In a micro servo's gear train, this wheel takes the drive at the last stage but one, at 4:1.

- Mating pinion: hardened steel, 8 teeth, module 0.3, 20°, profile shift +0.5, tip 3.25 mm, root 1.95 mm, centres 6.0 mm.
- Torque at stall: 0.054 N m, reversing, held for seconds; about 530 rpm when running free. Greased.
- Pressed onto a hardened pinion whose spigot is 2.43 mm across with tooth stubs. The spigot enters from above and its shoulder sits 1.4 mm above the wheel's underside. The fit must not close that pinion's running bore.
- Room: neighbouring wheels lie 0.3 mm below the underside and 1.7 mm above it; the case wall is 5.17 mm from the axis.
- Yearly need: 200,000.

Stall torque puts 0.054 N m / 4.8 mm = 11 N on the teeth, or 12 N along the line of action. On a 1.4 mm face, a brass wheel would see √(8.6 N/mm × 76 GPa / (π × 0.33 mm)), about 790 MPa, and dent. So the wheel is 42CrMo4, turned and hobbed from bar sold at 30 HRC, which needs no hardening afterwards.

It has 32 teeth for 4:1, with a profile shift of −0.5 to keep the 6.0 mm centres. The tip circle is 9.96 mm and leaves about 0.2 mm to the case wall. Teeth are thinned by 0.025 mm for backlash.

The bore is 2.40 mm, only 0.03 under the spigot. Steel yields little, and a tighter fit would squeeze the pinion onto its pin. The upper edge is countersunk to start the press.

The model, in build123d:

```python
"""Third wheel."""

import math
from typing import NamedTuple
from build123d import *

UPPER_SEAM = 17.7
MODULE, PRESSURE = 0.3, 20


class Gear(NamedTuple):
    teeth: int
    shift: float
    tip_d: float
    backlash: float

    @property
    def root_d(self):
        return MODULE * (self.teeth - 2.5 + 2 * self.shift)


class Stage(NamedTuple):
    """The wheel that a pinion drives, its underside and its face width."""

    wheel: Gear
    z: float
    face: float

    @property
    def centres(self):
        return MODULE * (PINION.teeth + self.wheel.teeth) / 2

    @property
    def ratio(self):
        return self.wheel.teeth / PINION.teeth

    @property
    def top(self):
        return self.z + self.face


BACKLASH = 0.025
PINION = Gear(8, 0.5, 3.25, 0)
SMALL_WHEEL = Gear(29, -0.5, 9.06, BACKLASH)
WHEEL = Gear(32, -0.5, 9.96, BACKLASH)
STAGE_1 = Stage(SMALL_WHEEL, 17.85, 0.8)
STAGE_2 = Stage(WHEEL, 18.85, 0.8)
STAGE_3 = Stage(WHEEL, 19.95, 1.4)
BREAK = 0.1
SEAT_D = 2.4
SPIGOT_D = 2.45
END_PLAY = 0.15
GREASE = 0.02
STEEL_SPIGOT_D = 2.43  # a lighter fit in the steel wheel, which yields less than brass and would close the pinion's bore
PIN_BORE = 1.15
BEARING_Z = 25.4


class Cluster(NamedTuple):
    """A compound gear: the stage of its wheel, its bore, the heights of its two ends and its pinion's spigot."""

    stage: Stage
    bore: float
    z0: float
    z1: float
    spigot: float = SPIGOT_D


GEAR_1 = Cluster(STAGE_1, PIN_BORE, UPPER_SEAM + GREASE, STAGE_2.top + BREAK)
GEAR_3 = Cluster(STAGE_3, PIN_BORE, GEAR_1.z1 + GREASE, BEARING_Z - END_PLAY + 2 * GREASE, STEEL_SPIGOT_D)


def polar(radius, angle):
    return radius * math.cos(angle), radius * math.sin(angle)


def teeth(gear, z=0.0):
    """The outline of an involute spur gear at height z, one tooth on +X, the bottom clearance rounded."""
    pressure, pitch = math.radians(PRESSURE), 2 * math.pi / gear.teeth
    base, root, tip = MODULE * gear.teeth / 2 * math.cos(pressure), gear.root_d / 2, gear.tip_d / 2
    thickness = MODULE * (math.pi / 2 + 2 * gear.shift * math.tan(pressure)) - gear.backlash

    def half(radius):
        roll = math.acos(min(base / radius, 1))
        return thickness / (MODULE * gear.teeth) + math.tan(pressure) - pressure - math.tan(roll) + roll

    start, foot = max(base, root), root + MODULE / 4
    radii = [start + (tip - start) * share for share in (0, 0.15, 0.4, 0.7, 1)]
    with BuildSketch(Plane.XY.offset(z)) as outline:
        with BuildLine():
            for mid in (k * pitch for k in range(gear.teeth)):
                for side in (-1, 1):
                    Spline([polar(r, mid + side * half(r)) for r in radii])
                    if foot < start:
                        Line(polar(foot, mid + side * half(start)), polar(start, mid + side * half(start)))
                ThreePointArc(polar(tip, mid - half(tip)), polar(tip, mid), polar(tip, mid + half(tip)))
                ThreePointArc(polar(foot, mid + half(start)), polar(root, mid + pitch / 2), polar(foot, mid + pitch - half(start)))
        make_face()
    return outline.sketch


cluster = GEAR_3

with BuildPart() as wheel:
    extrude(teeth(cluster.stage.wheel), cluster.stage.face)
    with Locations((0, 0, cluster.stage.face)):
        CounterSinkHole(SEAT_D / 2, SEAT_D / 2 + BREAK, counter_sink_angle=90)

result = wheel.part
```
